- Stiffens the lower edge of the front panel of a drone's cargo box. One per aircraft, 60 a year.
- The panel is 1.2 mm sheet, 290 mm wide. Its lowest fixings to the box are 53 mm above its bottom edge, so the edge below is free to flutter in the propellers' wash.
- Datum: panel centreline and bottom edge.
- The panel has 4 mm holes at x -110, 0 and 110, height 13, for M3 screws put in from outside.
- Room behind the panel: 4.6 mm deep, as screw heads on moving links pass there at x ±65. The side walls' lips begin at x ±123.
- Must stay on the panel when that is taken off for service.

A free sheet edge needs depth, but moving links leave only 4.6 mm behind it. A flat bar 3 mm thick fits, with 1.6 mm to spare. It is 12 mm high and 234 mm long, so it ends 6 mm short of the lip at each side.

Over its own height the bar is (3 / 1.2)³ = 16 times as stiff as the sheet against bending in and out, even before the screws make the two work together.

6063-T6 flat bar is stock, so the piece is sawn and drilled. Three M3 threads go right through the 3 mm, which gives six turns of thread. No nuts are needed behind, where they would take up the links' room. The screws hold the bar to the panel, and both come off together.

The part in FreeCAD (millimetres):

```python
"""Box sill. The origin is the middle of the bar: on the panel's centreline, 13 above its bottom edge and 1.5 behind its rear face. z points up, y into the box."""

import FreeCAD as App
import Part
from FreeCAD import Vector

SILL = 12
SILL_T = 3
SILL_L = 234
SILL_SCREW_X = (-110, 0, 110)
Y = Vector(0, 1, 0)


def post(points, along, d, height):
    """Round bosses that start at the points."""
    return [Part.makeCylinder(d / 2, height, Vector(*p), along) for p in points]


def hole(shape, points, along, d, depth):
    return shape.cut(post(points, along, d, depth))


part = Part.makeBox(SILL_L, SILL_T, SILL, Vector(-SILL_L / 2, -SILL_T / 2, -SILL / 2))
part = hole(part, [(x, -SILL_T, 0) for x in SILL_SCREW_X], Y, 3, 2 * SILL_T)

result = part
Part.show(result)
```
